A small servo's motor drives its gear train through this pinion, at up to 18,000 rpm and 2.1 mN m when stalled. It sits on a plain 1.0 mm shaft that ends 1.95 mm above the motor's front face, and turns a 35-tooth brass wheel 5:1 at 6.3 mm centres (module 0.3, pressure angle 25°, profile shift −0.4), whose teeth lie 1.0 to 1.6 mm above that face. The room around it is 3.8 mm across, between the motor's boss at 0.6 mm and a plastic roof at 2.1 mm. It runs greased, and 200,000 are made a year.

5:1 against 35 teeth means 7 teeth. At 25° anything under 11 is undercut, so the profile is shifted out by 0.4 and the tips are stubbed to 2.85 mm. The shift also leaves 0.30 mm of rim between the 1.59 mm root and the bore. Unshifted, it would be 0.18.

The bore is 0.99 mm, a press of 0.01 on the shaft. That stretches the rim by up to 1%, far past yield, so the 16MnCr5 is turned and hobbed but left soft: a hardened rim could crack. A rim yielding at 300 MPa grips with about 300 × 0.3 / 0.5 = 180 MPa, good for some 30 mN m against the 2.1 needed.

The length of 1.2 mm is twice the wheel's face, to give the press its grip. A 0.15 mm lead-in starts it on the shaft.

The model, in CadQuery:

```python
"""Motor pinion. Of soft, ductile steel, so that its rim bears the press fit.

z = 0 is the end that goes on the shaft first, 0.75 mm above the motor's front face.
"""

from math import acos, cos, pi, radians, sin, tan
import cadquery as cq

SMALL_LEAD_IN = 0.15
EDGE_BREAK = 0.1
FAST_MODULE = 0.3
PRESSURE_ANGLE = 25
FAST_SHIFT = 0.4
FAST_STUB = 0.85
THINNING = 0.02
MOTOR_PINION_TEETH = 7
LIGHT_FIT = 0.01
MOTOR_PINION_LENGTH = 1.2
MOTOR_SHAFT_D = 1.0

tip_r = FAST_MODULE * (MOTOR_PINION_TEETH + 2 * FAST_STUB + 2 * FAST_SHIFT) / 2
root_r = FAST_MODULE * (MOTOR_PINION_TEETH - 2.5 + 2 * FAST_SHIFT) / 2
bore_r = (MOTOR_SHAFT_D - LIGHT_FIT) / 2

angle = radians(PRESSURE_ANGLE)
base_r = FAST_MODULE * MOTOR_PINION_TEETH / 2 * cos(angle)
out_r = tip_r + 0.01
mid_r = 0.6 * base_r + 0.4 * out_r
thickness = FAST_MODULE * (pi / 2 + 2 * FAST_SHIFT * tan(angle)) - THINNING


def flank(r, side):
    """A point on one side of a tooth gap that is centred on +x."""
    rolled = acos(min(base_r / r, 1))
    half_tooth = thickness / (FAST_MODULE * MOTOR_PINION_TEETH) + tan(angle) - angle - (tan(rolled) - rolled)
    turn = side * (pi / MOTOR_PINION_TEETH - half_tooth)
    return r * cos(turn), r * sin(turn)


# The turned outline in (radius, z), with the bore and its lead-in
gear = (
    cq.Workplane("XZ")
    .polyline([
        (bore_r + SMALL_LEAD_IN, 0),
        (tip_r - EDGE_BREAK, 0),
        (tip_r, EDGE_BREAK),
        (tip_r, MOTOR_PINION_LENGTH),
        (bore_r, MOTOR_PINION_LENGTH),
        (bore_r, SMALL_LEAD_IN),
    ])
    .close()
    .revolve(360, (0, 0), (0, 1))
)

gap = (
    cq.Workplane("XY")
    .moveTo(*flank(root_r, 1))
    .threePointArc((root_r, 0), flank(root_r, -1))
    .lineTo(*flank(base_r, -1))
    .threePointArc(flank(mid_r, -1), flank(out_r, -1))
    .threePointArc((out_r, 0), flank(out_r, 1))
    .threePointArc(flank(mid_r, 1), flank(base_r, 1))
    .close()
    .extrude(MOTOR_PINION_LENGTH)
)

# The first tooth points along +x
for i in range(MOTOR_PINION_TEETH):
    gear = gear.cut(gap.rotate((0, 0, 0), (0, 0, 1), (i + 0.5) * 360 / MOTOR_PINION_TEETH))

result = gear
```
